A bench-top foam cutter, ten a year for indoor use, needs a base within 400 x 200 mm, on six stick-on feet in rows at y = -49 and 83, 151 mm apart. With x = 0 at mid-length and y = 0 at the back of the slide rail, positive to the rear, it holds two posts with M3 threads at (±140, -14), a column bracket with M3 nuts at x = -44 and -26, y = 28.4 and 53.4, a cable clip's M3 screw at (-50, 76.5), and M2 spacers for an Arduino Uno with its corner at (-128, 21), two driver boards (holes 29 x 26 mm, centred on (20, 40) and (60, 40)) and a power board (64 x 54 mm, centred on (120, 47)). Two 10 mm plastic skids slide on its top along y = -50, from x = -128 to 73, and press on it with up to 12 N.

The board has to be flat, smooth under the skids and easy to drill in 23 places. MDF 4 mm thick does this cheaply, and a router drills it and cuts it out.

The skids press near the front edge, so I count only the front 80 mm of the board. Between feet 151 mm apart, 12 N bends that by about 12 x 151³ / (48 x 3000 x 427) = 0.7 mm, which is harmless while a sheet is being fitted.

At 330 x 160 mm it reaches 13 mm past the outermost spacers and 8 mm in front of the skids. All screws come from below, because the threads are in the parts above. Their heads are countersunk, so nothing stands out under the board. An M3 countersink is 1.7 mm deep and leaves 2.3 mm of board under the clamped part.

The holes and the outline are cut from below in one set-up. The board is then turned over to round its upper edge by 1 mm. The corners have a 25 mm radius.

The part in build123d (millimetres):

```python
"""Base."""

from build123d import *

SUNK_HEAD = {2: 4.48, 3: 6.72}  # ISO 10642
CLEAR = {2: 2.2, 2.5: 2.7, 3: 3.4}
BASE_L, BASE_T, BASE_R = 330, 4, 25
BASE_FRONT = -63
BASE_DEPTH = 160
BASE_EDGE_R = 1
FOOT_H = 3
DECK = FOOT_H + BASE_T  # the board's top above the bench; the part itself is drawn with its underside at z = 0
TRUNK_H, WALL = 12.4, 1.2
PLAY = 0.15
LID_IN = TRUNK_H - WALL
BEAD_TOP = LID_IN - PLAY
POST_X = 140
POST_T = 6
POST_FACE = BEAD_TOP + POST_T  # its front, from the back of the rail
COLUMN_X = -35
COLUMN_FACE = 4  # front of its slider
COLUMN_BACK = COLUMN_FACE + TRUNK_H
STAND_HOLES = [(x, y) for x in (-9, 9) for y in (12, 37)]
STANDOFF_L = 5
PCB_Z = DECK + STANDOFF_L
PCB_INSET = 3
UNO_AT = (-128, 21)
UNO_HOLES = [(13.97, 2.54), (15.24, 50.8), (66.04, 7.62), (66.04, 35.56)]
DRIVER_L, DRIVER_W, DRIVERS_AT = 35, 32, [(20, 40), (60, 40)]
POWER_L, POWER_W, POWER_AT = 70, 60, (120, 47)
CLIP_REACH = 9.5
SUPPLY_CLIP = (-50, 86)  # grips the supply lead


def corners(length, width, inset):
    return [(sx * (length / 2 - inset), sy * (width / 2 - inset)) for sx in (-1, 1) for sy in (-1, 1)]


def spot(place, *point):
    return tuple((place * Pos(*point)).position)


UNO = Pos(*UNO_AT, PCB_Z)
DRIVERS = [Pos(*at, PCB_Z) * Rot(0, 0, 180) for at in DRIVERS_AT]
POWER = Pos(*POWER_AT, PCB_Z)
FLIP = Rot(180, 0, 0)
DRIVER_HOLES = corners(DRIVER_L, DRIVER_W, PCB_INSET)
POWER_HOLES = corners(POWER_L, POWER_W, PCB_INSET)
STANDOFFS = [spot(board, *hole)[:2] for board, holes in ((UNO, UNO_HOLES), (DRIVERS[0], DRIVER_HOLES), (DRIVERS[1], DRIVER_HOLES), (POWER, POWER_HOLES)) for hole in holes]
POST_FEET = [(x, POST_T / 2 - POST_FACE) for x in (-POST_X, POST_X)]
STAND_FEET = [(COLUMN_X + x, COLUMN_BACK + y) for x, y in STAND_HOLES]
SUPPLY_CLIP_SCREW = (SUPPLY_CLIP[0], SUPPLY_CLIP[1] - CLIP_REACH)
BASE_M3 = [*POST_FEET, *STAND_FEET, SUPPLY_CLIP_SCREW]
BASE_MID = BASE_FRONT + BASE_DEPTH / 2

with BuildPart() as base:
    with BuildSketch():
        with Locations((0, BASE_MID)):
            RectangleRounded(BASE_L, BASE_DEPTH, BASE_R)
    extrude(amount=BASE_T)
    fillet(base.edges().group_by(Axis.Z)[-1], BASE_EDGE_R)
    for size, holes in ((3, BASE_M3), (2, STANDOFFS)):
        with Locations(*[Pos(*at) * FLIP for at in holes]):
            CounterSinkHole(CLEAR[size] / 2, SUNK_HEAD[size] / 2, BASE_T, 90)

result = base.part
```
